A robot's shoulder hub has a round service opening over its joint screws, which must be closed to IP54 and opened again for repairs. The opening is 88 mm across and 6 mm deep to a flat seat, inside which the hole narrows to 81 mm; two posts with M4 threads end level with that seat, 19 mm to each side of the centre. The outside must end flush with the hub, with nothing standing proud, because a thin adhesive film of 89 mm is laid over it.

A plain disc does this job, turned from 6061 and drilled, with white paint on its outer face only. It is 87.9 mm across, so it drops into the 88 mm opening, and 6 mm thick, so it ends flush. The rim and the inner face are masked for painting, since the play is only 0.05 mm a side and a coat of paint would fill it.

The seal needs no groove in the hub. A step round the inner edge, 84 mm in diameter and 1.2 mm high, leaves a corner for an O-ring of 1.5 mm cord, which is squeezed by 20 %. Inside the step the disc rests metal to metal on the remaining 1.5 mm of seat, so the squeeze does not depend on how hard the screws are tightened.

The two screw holes are counterbored 8.5 mm wide and 4 mm deep. A 1 mm sealing washer and a 2.2 mm button head then lie 0.8 mm below the surface, clear of the film.

The part in FreeCAD (millimetres):

```python
"""Shoulder hub cover."""

import math
import FreeCAD as App
import Part
from FreeCAD import Vector

HUB_COVER_T = 6
COVER_PLAY = 0.1
COVER_SINK_D = 8.5
COVER_SINK = 4
GLAND_DEPTH = 1.2
GLAND_WIDTH = 2
CLEARANCE = {3: 3.4, 4: 4.5, 5: 5.5, 6: 6.6, 8: 9}


def polar(radius, degrees):
    return radius * math.cos(math.radians(degrees)), radius * math.sin(math.radians(degrees))


def circle_of(count, pcd, first=0):
    return [polar(pcd / 2, first + 360 * k / count) for k in range(count)]


class Bolts:
    def __init__(self, m, count, pcd):
        self.m = m
        self.spots = circle_of(count, pcd)


class Cover:
    """A flush cover over a joint's screws: the diameter of its opening, and the screws that hold it to the posts"""
    def __init__(self, d, screws):
        self.d = d
        self.screws = screws
        self.gland_d = d - 2 * GLAND_WIDTH


SHOULDER_COVER = Cover(88, Bolts(4, 2, 38))


def bores(spots, d, depth):
    """Holes that go in from the XY plane, against its normal."""
    return [Part.makeCylinder(d / 2, depth, Vector(x, y, -depth)) for x, y in spots]


def hub_cover_disc(cover):
    """The step round its inner face holds an O-ring, which it squeezes against the seat."""
    r, land, step = (cover.d - COVER_PLAY) / 2, cover.gland_d / 2, GLAND_DEPTH - HUB_COVER_T
    rim = Part.makeCylinder(r, -step, Vector(0, 0, step))
    inner = Part.makeCylinder(land, GLAND_DEPTH, Vector(0, 0, -HUB_COVER_T))
    return rim.fuse(inner).removeSplitter()


cover = SHOULDER_COVER

disc = hub_cover_disc(cover)
for hole in bores(cover.screws.spots, CLEARANCE[cover.screws.m], HUB_COVER_T):
    disc = disc.cut(hole)
for sink in bores(cover.screws.spots, COVER_SINK_D, COVER_SINK):
    disc = disc.cut(sink)

result = disc.removeSplitter()
Part.show(result)
```
